- Front end of a small finder telescope: it holds the objective lens, shades it from dew and stray light, and sets the focus.
- The lens is 43 mm in diameter and 8 mm thick, with a focal length of 150 mm. It needs 40 mm of clear opening and sees 3° to each side of the axis.
- Behind it is an aluminium tube, 44 mm outside and 40 mm inside. Its end has a male thread of 0.75 mm pitch, 23 mm long, shared with an 8 mm long lock ring.
- Datum: the tube's end. The lens's rear edge belongs 6 mm in front of it, adjustable by 3 mm either way.
- Nothing may shine inside.
- Cold, dew, knocks in a car boot.
- 3,000 a year.

One turned piece does all three jobs, so the lens stays square to the thread. It is 6061 aluminium, 48 mm outside and 41 mm long, anodised black.

The rear 14 mm is bored and threaded for the tube. At the nominal focus 10 mm of it is engaged. Screwing in by 3 mm stops 1 mm short of the ledge, and screwing out by 3 mm leaves 7 mm engaged. A run-out groove ends the thread.

Next comes a ledge 2 mm thick with a 40 mm opening, which carries the lens without covering its clear area. The seat in front is 43.2 mm in diameter, which leaves 0.1 mm all round for glue.

The same bore runs on to the front and leaves 17 mm of hood beyond the lens. At 3° the light shifts by 17 × tan 3° = 0.9 mm, and the hood is 1.6 mm wider all round than the clear opening, so it cuts nothing off.

CAD program (CadQuery, mm):

```python
"""Dew cap. z = 0 is its rear end and z points to the front; at the nominal focus the tube's end lies at z = 10."""

import cadquery as cq

EASE = 0.5  # chamfer on turned pieces; their fine knurls are rolled but drawn plain
FTUBE_D = 44
FTUBE_BORE = 40
DEW_D = 48
DEW_L = 41
DEW_THREAD = 14
DEW_LEDGE = 2
LENS_D = 43
LENS_SEAT_D = LENS_D + 0.2
RELIEF_WIDTH = 1.5  # the run-out groove of the thread

# body, with the lens seat bored from the front
body = (
    cq.Workplane("XY")
    .circle(DEW_D / 2)
    .extrude(DEW_L)
    .faces(">Z")
    .edges()
    .chamfer(EASE)
    .faces(">Z")
    .workplane()
    .cboreHole(FTUBE_BORE, LENS_SEAT_D, DEW_L - DEW_THREAD - DEW_LEDGE)
)

# thread bore and its run-out groove
thread = cq.Workplane("XY").circle(FTUBE_D / 2).extrude(DEW_THREAD)
relief = (
    cq.Workplane("XY")
    .workplane(offset=DEW_THREAD - RELIEF_WIDTH)
    .circle((FTUBE_D + 0.2) / 2)
    .extrude(RELIEF_WIDTH)
)

result = body.cut(thread).cut(relief)
```
